After a repair, a fitter must set a robot's forearm roll axis back to zero by eye. This part is the fixed scale that he reads.

- It sits in a milled pocket in a painted casting: 11 mm along the roll axis, 19 mm across it, corner radius 2.2. Its flat floor lies 1.5 mm below the round surface in the middle and 0.8 mm at the ends.
- From the pocket's centre, two M2 threads, 5 deep, lie 6.3 mm to each side, across the axis.
- The turning ring beside it has a Ø2 dimple, 12.5 mm from the pocket's centre along the axis. The ring's radius is 62 mm. At zero the dimple faces the middle of the scale.
- It should also show which way the joint is off, and by roughly how much, within about 3°.
- It must stay legible in dust and under wiping.
- Yearly need: 400.

A scale cut into the casting would fill with paint, so it is a separate plate of stainless steel 304, which needs no coating. One laser job engraves the lines and cuts the outline.

The plate is 10 × 18 × 1 mm with 2 mm corners. It drops into the pocket with 0.5 mm to spare on each side. Its middle lies 0.5 mm below the round casting, and its ends stand out by less than 0.2 mm. Two Ø2.4 holes, 12.6 mm apart, take the M2 screws.

Three lines run from the edge nearest the ring to the middle of the plate. They are 3 mm apart, which at 62 mm radius is 2.8°, so the outer two show direction and amount. Each is 0.2 mm wide, or about 0.2° of roll, and 0.3 mm deep, so that wiping does not remove it.

The model, in FreeCAD:

```python
"""Zero mark."""

import FreeCAD as App
import Part
from FreeCAD import Vector

CENTRE = (0, 0)
CLEAR = {2: 2.4, 3: 3.4, 4: 4.5, 5: 5.5, 6: 6.6, 8: 9, 10: 11, 12: 13.5, 16: 18}  # ISO 273, medium; only M16 is wider, 18 instead of 17.5


def corners(u, v, at=CENTRE):
    """The two or four points at plus and minus u and v."""
    return sorted({(at[0] + i * u, at[1] + j * v) for i in (-1, 1) for j in (-1, 1)})


MARK_SCREWS = corners(0, 6.3)


def pierce(shape, points, d, t):
    return shape.cut([Part.makeCylinder(d / 2, t + 2, Vector(x, y, -1)) for x, y in points])


MARK_W, MARK_H, MARK_T, MARK_TICKS = 10, 18, 1, (-3, 0, 3)

mark = Part.makeBox(MARK_W, MARK_H, MARK_T, Vector(-MARK_W / 2, -MARK_H / 2, 0))
upright = [e for e in mark.Edges if abs(e.CenterOfMass.z - MARK_T / 2) < 1e-6]
mark = mark.makeFillet(2, upright)
mark = pierce(mark, MARK_SCREWS, CLEAR[2], MARK_T)
mark = mark.cut([Part.makeBox(MARK_W / 2, 0.2, 0.3, Vector(-MARK_W / 2, v - 0.1, MARK_T - 0.3)) for v in MARK_TICKS])

result = mark
Part.show(result)
```
